- Cushions the end of travel of a ball screw slide, and takes the push when the machine homes against it.
- Datum: the flat seat it stands on; z toward the moving carriage, on the screw's axis.
- A 16 mm screw turns through its middle.
- The seat has a 26 mm bore, 5 mm deep, with a 0.5 mm chamfer at its mouth and a groove of 27.2 mm diameter between 1.8 and 4.3 mm deep.
- The carriage must meet the pad at z 25. Other moving parts lead that striking face by up to 12.2 mm, and come within 14.3 mm of the axis.
- Worst hit: 55 kg at 150 mm/s with 1,080 N of thrust behind it.
- Grease and some dust. It is pushed in by hand.
- Two per slide, 2,000 a year.

The pad must absorb a blow and also hold itself in place, so it is one moulding in urethane of 55 Shore D.

It is a sleeve round the screw. The 19 mm bore at the nose leaves 1.5 mm all round. The nose is 26 mm across, which passes inside the leading parts, and its 247 mm² face takes the steady 1,080 N at 4.4 MPa. I estimate less than 4 mm of squeeze in the worst hit, still to be tested. The hit presses harder than the thrust alone: 55 kg at 150 mm/s brings 620 N mm, so a pad that springs evenly over 4 mm peaks at 2 × (1,080 + 620 / 4) = 2,470 N, or 10 MPa on the nose. A shorter squeeze raises that.

A flange 31 mm across and 4 mm thick passes the blow to the seat, so the spigot doesn't carry it. The ring that bears there has 182 mm², or 5.9 MPa under the steady thrust and at least 13.6 MPa in the worst hit. The nose stands wholly over the seat's 27 mm mouth, so the flange also carries the hit in shear through its 4 mm, at 7.3 MPa or more, and bends. The test must show too that it neither tears nor sinks into the bore. The spigot's wall is only 1.2 mm, thin enough for its 0.4 mm barb to snap into the groove in so hard a grade. A 1 mm radius eases the corner between nose and flange.

The model, in build123d:

```python
"""Stop pad. A sleeve round the screw: its flange takes the blow, and its barb keeps it in the seat. Origin: the flange's seat."""

import math
from build123d import *

STROKE = 200
OVERTRAVEL = 5
TRAVEL = STROKE / 2 + OVERTRAVEL  # from mid stroke to either stop
CARRIAGE_X = -5  # mid stroke
LEAD_IN = 0.5  # chamfer at seats and spigots
BASE_L = 430
BASE_END = BASE_L / 2
ROOT_R = 1
BLOCK_L = 90
BLOCK_END = BLOCK_L / 2
FLANGE_T = 10
SUPPORT_D = 26
HOUSING_BOSS_L = 26.5
RETAINER_T = 8
RETAINER_GAP = 0.5  # between the bearing retainer, which holds one of the pads, and its housing
RETAINER_X = BASE_END - HOUSING_BOSS_L - RETAINER_GAP
STOP_BORE = 19
STOP_NOSE_D = 26
STOP_FLANGE_D = 31
STOP_FLANGE_T = 4
STOP_SPIGOT_L = 4
BARB_H = 0.4
BARB_AT = 2
STOP_SPIGOT_WALL = 1.2  # thin, so that the hard barb still snaps in
STOP_X = CARRIAGE_X + TRAVEL + BLOCK_END + FLANGE_T
STOP_L = RETAINER_X - RETAINER_T - STOP_X
DRAFT = 1


def stop_bore(z):
    """The radius inside a stop pad, drafted toward its spigot."""
    return STOP_BORE / 2 + (STOP_L - z) * math.tan(math.radians(DRAFT / 2))


lean = math.tan(math.radians(DRAFT))
nose, flange, spigot = STOP_NOSE_D / 2, STOP_FLANGE_D / 2, SUPPORT_D / 2
inside = spigot - STOP_SPIGOT_WALL
with BuildPart() as pad:
    with BuildSketch(Plane.XZ) as section:
        Polygon((stop_bore(0), 0), (inside - lean * STOP_SPIGOT_L, 0), (inside, -STOP_SPIGOT_L), (spigot - BARB_H, -STOP_SPIGOT_L), (spigot + BARB_H, -BARB_AT - BARB_H), (spigot + BARB_H, -BARB_AT),
                (spigot, -BARB_AT), (spigot, 0), (flange, 0), (flange - lean * STOP_FLANGE_T, STOP_FLANGE_T), (nose + lean * (STOP_L - STOP_FLANGE_T), STOP_FLANGE_T),
                (nose, STOP_L), (stop_bore(STOP_L), STOP_L), align=None)
        fillet(section.vertices().sort_by_distance((nose, STOP_FLANGE_T))[0], ROOT_R)
        fillet(section.vertices().sort_by_distance((spigot, 0))[0], LEAD_IN)  # the seat's chamfer clears it
    revolve(axis=Axis.Z)

result = pad.part
```
